A patrol robot's driven wheel hangs on a trailing arm, and this plate is the arm's body. Measure from the axle, x toward the pivot. A pivot tube of 32 mm outside diameter crosses it at x = 180 and a damper stud with a 16 mm spigot at x = −80; both stay in for good. Gearbox and wheel hub meet it from opposite faces, each with a 59.96 mm pilot, and share four M8 screws on a 100 mm circle at 45°. An anti-roll bar bears on one face, held by two M10 screws: one at (72, 0), the other 65 mm further on, 18° below the line to the pivot. The worst wheel load is 1.4 kN, 50 mm outboard of the plate. The damper answers with 970 N, 48 mm inboard, and the bar adds 280 N m in the plate's plane. The arm works in road spray. The yearly need is 100, half for each side of the robot.

Right and left arms differ only in where the bar's second screw lies. I put that thread on both sides of the centre line, so one welded arm serves both. With a single thread the plate could still be turned over before welding, but the welded arms would be right and left.

Wheel and damper twist the plate by 1,400 × 0.050 + 970 × 0.048 = 117 N m. At the pair of M10 holes about 55 mm of width is left, and 10 mm of S235 then bears roughly 3 × 117,000 / (55 × 10²) = 64 MPa in shear. The section modulus there is about 7,100 mm³, so the bar's 280 N m adds at most 280,000 / 7,100 = 39 MPa of bending. Together that is √(39² + 3 × 64²) = 118 MPa, half the yield strength of 235 MPa. The thickness also gives the M10 screws more than six turns of thread.

The outline is three arcs joined by tangents. Radius 62 leaves at least 9 mm outside the M8 holes, 28 leaves 12 mm round the tube, and 22 leaves 14 mm round the stud.

The blank is laser-cut. Welding the tube and stud pulls it slightly, so the 60 mm bore and the screw holes are finished afterwards, true to the pivot.

The finished arm is powder-coated against the spray. Its threads, the bores of plate and tube and the stud's pin are masked, and so are the faces under gearbox and hub, where powder would creep and slacken the M8 screws. The bar's seat is blasted and kept free of powder too, because friction holds the bar: 280 N m over 65 mm is 4.3 kN at each M10 screw, which clamps with about 22 kN when tightened to 45 N m. That takes a friction of 0.2, which blasted steel gives and powder may not.

The model, in CadQuery:

```python
"""Arm plate."""

import math
import cadquery as cq

SIDES = (1, -1)  # the two sides of the centre line
CLEAR = {3: 3.4, 4: 4.5, 5: 5.5, 6: 6.6, 8: 9, 10: 11}  # clearance holes
ARM = 180
ARM_TAIL = 80
ARM_T = 10
ARM_BORE = 60
ARM_PCD = 100
PIVOT_OD = 32
ROLL_HOLES = (15, 80)
ROLL_AHEAD, ROLL_DIP = 72, 18  # the anti-roll bar's first hole lies so far ahead of the axle, and its legs dip so that it crosses under the arms' pivots


def circle(d, count, start=0):
    return [(d / 2 * math.cos(a), d / 2 * math.sin(a)) for a in (math.radians(start + 360 * k / count) for k in range(count))]


def polar(start, length, angle):
    return (start[0] + length * math.cos(math.radians(angle)), start[1] + length * math.sin(math.radians(angle)))


ends = [(ARM, 28), (0, 62), (-ARM_TAIL, 22)]
slopes = [math.degrees(math.acos((r1 - r0) / (x0 - x1))) for (x0, r0), (x1, r1) in zip(ends, ends[1:])]
(x0, r0), (x1, r1), (x2, r2) = ends
front, back = slopes

plate = (
    cq.Workplane("XY")
    .moveTo(*polar((x0, 0), r0, -front))
    .threePointArc((x0 + r0, 0), polar((x0, 0), r0, front))
    .lineTo(*polar((x1, 0), r1, front))
    .threePointArc((x1, r1), polar((x1, 0), r1, back))
    .lineTo(*polar((x2, 0), r2, back))
    .threePointArc((x2 - r2, 0), polar((x2, 0), r2, -back))
    .lineTo(*polar((x1, 0), r1, -back))
    .threePointArc((x1, -r1), polar((x1, 0), r1, -front))
    .close()
)

roll_bar = [(ROLL_AHEAD, 0)] + [polar((ROLL_AHEAD, 0), ROLL_HOLES[1] - ROLL_HOLES[0], s * ROLL_DIP) for s in SIDES]  # M10, for a right and a left arm
for d, points in ((ARM_BORE, [(0, 0)]), (PIVOT_OD + 0.3, [(ARM, 0)]), (16.3, [(-ARM_TAIL, 0)]), (CLEAR[8], circle(ARM_PCD, 4, 45)), (10, roll_bar)):
    plate = plate.pushPoints(points).circle(d / 2)

result = plate.extrude(ARM_T)
```
